The outer mast of a reach forklift needs a bottom member. It ties the two outer uprights together, and the inner mast rests on it when lowered.

Take the mast's centre plane and the uprights' lower ends as datum; those ends are 90 mm above the floor.
- Outer uprights: welded on top, from 373 to 438 mm either side of centre, 166 mm deep fore and aft.
- Inner uprights: they come down on it from 304 to 369 mm either side, in line with the outer ones.
- The lifting carriage stops with its lowest rollers 8 mm above the datum.
- Height encoder: its draw wire comes down from the inner mast and is fastened to the sill's top, 108 mm right of centre looking forward, and 17 mm behind the uprights' middle.
- Ground clearance must stay at 55 mm or more.

With the rated load shifted sideways, up to 24 kN of the 38 kN total comes down on one side. We make 40 masts a year, used outdoors.

The sill is a tie and a landing, so a plain flat plate under the uprights does both and keeps out of the carriage's way. It is laser-cut from weldable S355.

It is 876 mm long, flush with the outer uprights' backs. The inner uprights land close beside the outer ones, about 25 mm in from their edges, so bending is small: 24 kN × 25 mm = 600 N m. On a section 146 mm wide and 19 mm thick that is 68 MPa.

The plate hangs 19 mm below the uprights and leaves 71 mm above the floor.

Its rear edge is flush with the uprights. Its front edge is set back 20 mm.

A plain plate would have nothing to hold the height encoder's wire. So there is an M4 hole straight under the encoder, 108 mm right of centre and 17 mm behind the uprights' middle. It is drilled 12 mm deep from the top after laser-cutting, and tapped 10 mm deep.

CAD program (CadQuery, mm):

```python
"""Mast sill. Its top is z = 0, the mast's centre plane y = 0. The uprights' middle is at x = -717, and the front points to -x."""

import cadquery as cq

T19 = 19.05
CHANNEL_W = 166
MAST_X = -717
OUTER_Y = 438
MAST_FRONT = MAST_X - CHANNEL_W / 2
FLANGE_X = MAST_X + CHANNEL_W / 2
WIRE_AT = (-700, 108)  # where the height encoder's wire is fastened

result = (
    cq.Workplane("XY", origin=(MAST_FRONT + 20, 0, -T19))
    .box(FLANGE_X - (MAST_FRONT + 20), 2 * OUTER_Y, T19, centered=(False, True, False))
    .faces(">Z")
    .workplane(origin=(0, 0, 0))
    .pushPoints([WIRE_AT])
    .hole(3.3, 12)  # tapped M4, 10 deep
)
```
